The cover of a pocket compass swings 180 degrees on this part, which also ties together the two lugs of the case. The lugs have 2 mm holes and outer faces 32.6 mm apart at the head's lower edge, and one hole is countersunk at 90 degrees to 2.4 mm on its outside; between them sit the cover, also bored 2 mm, and two spring washers with 2.2 mm bores that push the lugs apart with up to 66 N. It sits 33.5 mm from the needle's axis, so it must not be magnetic, and it must stay in place for life in rain and from -30 to +60 °C; 120,000 a year are required.

Up to 66 N of steady pull, a running fit and no magnetism point to a brass rivet rather than a loose pin. It is cold headed and blackened.

The shank is 1.9 mm, which leaves 0.1 mm of play in the holes for turning. A 3.8 mm head, 0.9 mm high, bears on the plain lug. The other end has a 1.2 mm bore, 1.5 mm deep, so that it can be flared into the countersink with little force and without swelling the shank in the hinge. The flare reaches 2.4 mm and ends flush.

The hollow end is the weakest section: π/4 x (1.9² - 1.2²) = 1.7 mm², so 66 N gives 39 MPa, which is low for brass.

CAD program (FreeCAD, mm):

```python
"""Hinge pin, drawn as set: its end is flared only once it is through the lugs. Its own axis is z, and z = 0 is the underside of the head."""

import FreeCAD as App
import Part
from FreeCAD import Vector
from math import radians, tan

DRAFT = 1.5
EDGE_R = 0.5
HINGE_Z = 14
HINGE_FLARE = 2.4
DECK_LOW = 6.8
LUG_Y = 14.5
LUG_W = 3.9
PIN_D, PIN_HEAD, PIN_HEAD_H, PIN_BORE, PIN_BORE_L = 1.9, 3.8, 0.9, 1.2, 1.5  # a semi-tubular rivet
SLOPE = tan(radians(DRAFT))
HINGE_GRIP = 2 * (LUG_Y - SLOPE * (HINGE_Z - PIN_HEAD / 2 - DECK_LOW)) + LUG_W

r, bore, end, flare = PIN_D / 2, PIN_BORE / 2, -HINGE_GRIP, (HINGE_FLARE - PIN_D) / 2

head = Part.makeCylinder(PIN_HEAD / 2, PIN_HEAD_H)
head = head.makeFillet(EDGE_R, [e for e in head.Edges if e.BoundBox.ZMin > PIN_HEAD_H / 2])
shank = Part.makeCylinder(r, HINGE_GRIP - flare, Vector(0, 0, end + flare))
flared_end = Part.makeCone(r + flare, r, flare, Vector(0, 0, end))
pin = head.multiFuse([shank, flared_end])

pin = pin.cut(Part.makeCylinder(bore, PIN_BORE_L, Vector(0, 0, end)))
pin = pin.cut(Part.makeCone(bore + flare, bore, flare, Vector(0, 0, end)))

result = pin.removeSplitter()
Part.show(result)
```
